- Keeps a pawl pressed into the ratchet of a hoist's brake.
- Origin: the pawl pin's axis on the plate's outer face. The ratchet's axis is at (−51, 0) mm.
- Around the pin is a collar 12 mm across and 12 mm high; the pawl lies above it, from 12 to 16 mm.
- The pawl's back edge runs from (−4, −18) to (6, −6). Pressing on it from outside turns the pawl into the teeth.
- For the reaction there is a fixed ring, 48 mm across and 3.5 mm high, round the ratchet's axis. A rotating disc passes 4.5 mm above the plate.
- At least 2 N on the back edge; each tooth lifts the pawl about 8 degrees.
- 16,000 a year, in damp, dusty air.

The collar offers a place for a coil, so a torsion spring fits without any fastener. Wire of 1 mm sits in a coil of 14 mm mean diameter, which leaves 0.5 mm round the collar. Nearly six turns at 1.5 mm pitch take about 10 of the 12 mm of height. So many turns keep the force nearly even while the teeth lift the pawl.

The lower leg is 44 mm long and lies 0.5 mm above the plate. It rests on the fixed ring, 4 mm from its end, and passes well below the rotating disc. The upper leg is bent up through 90 degrees and runs along nearly all of the pawl's 4 mm thickness, so it cannot slip off the back edge.

The spring is coiled about 70 degrees less than it sits, to a mean diameter of 14.5 mm; hooking it over the pawl winds it up and draws it in to 14 mm. That gives roughly 45 N mm, or 2.8 N at 16 mm from the pin, with a wire stress below 600 MPa even when a tooth lifts the pawl.

CAD program (CadQuery, mm):

```python
"""Pawl spring."""

from math import asin, atan2, cos, degrees, hypot, radians, sin, sqrt
import cadquery as cq

HOUSING_D = 48
PAWL_AT = 51
PAWL_T = 4
PAWL_BACK = [(-4, -18), (6, -6)]  # the edge that the spring hooks over
PAWL_WIRE, PAWL_COIL, PAWL_PITCH = 1, 7, 1.5
HOOK_R = 2


def polar(radius, angle, about=(0, 0)):
    return about[0] + radius * cos(radians(angle)), about[1] + radius * sin(radians(angle))


def bearing(a, b):
    return degrees(atan2(b[1] - a[1], b[0] - a[0]))


def spring_leg(tip, radius):
    """Length of a leg from a coil about the origin to tip, and its angle off the line from the middle."""
    return sqrt(hypot(*tip) ** 2 - radius**2), degrees(asin(radius / hypot(*tip)))


def pawl_spring():
    """One leg rests on the bearing housing, the other hooks over the pawl's back."""
    rest, heading = spring_leg((-PAWL_AT, 0), PAWL_COIL + (HOUSING_D + PAWL_WIRE) / 2)
    hook = polar(PAWL_WIRE / 2, bearing(*PAWL_BACK) - 90, polar(3, bearing(*PAWL_BACK), PAWL_BACK[0]))
    arm, off = spring_leg(hook, PAWL_COIL)
    wound = 5 * 360 + (bearing((0, 0), hook) + off + heading) % 360
    start = cq.Vector(*polar(-rest - 4, -heading, polar(PAWL_COIL, -heading - 90)), PAWL_WIRE)

    # the coil, level at both ends
    n = int(wound / 30)
    coil = [
        cq.Vector(
            *polar(PAWL_COIL, -heading - 90 + wound * k / n),
            PAWL_WIRE + PAWL_PITCH * wound / 360 * k / n,
        )
        for k in range(n + 1)
    ]
    along = cq.Vector(*polar(1, -heading), 0)
    out = cq.Vector(*polar(1, wound - heading), 0)
    up = cq.Vector(0, 0, 1)

    # the arm, bent upwards into the hook
    bend = coil[-1] + out * (arm - HOOK_R)
    middle = bend + out * (HOOK_R * sin(radians(45))) + up * (HOOK_R * (1 - cos(radians(45))))
    upright = bend + (out + up) * HOOK_R

    path = cq.Wire.assembleEdges(
        [
            cq.Edge.makeLine(start, coil[0]),
            cq.Edge.makeSpline(coil, tangents=[along, out], scale=False),
            cq.Edge.makeLine(coil[-1], bend),
            cq.Edge.makeThreePointArc(bend, middle, upright),
            cq.Edge.makeLine(upright, upright + up * PAWL_T),
        ]
    )
    return (
        cq.Workplane(cq.Plane(origin=start.toTuple(), normal=along.toTuple()))
        .circle(PAWL_WIRE / 2)
        .sweep(path, transition="transformed")
    )


result = pawl_spring()
```
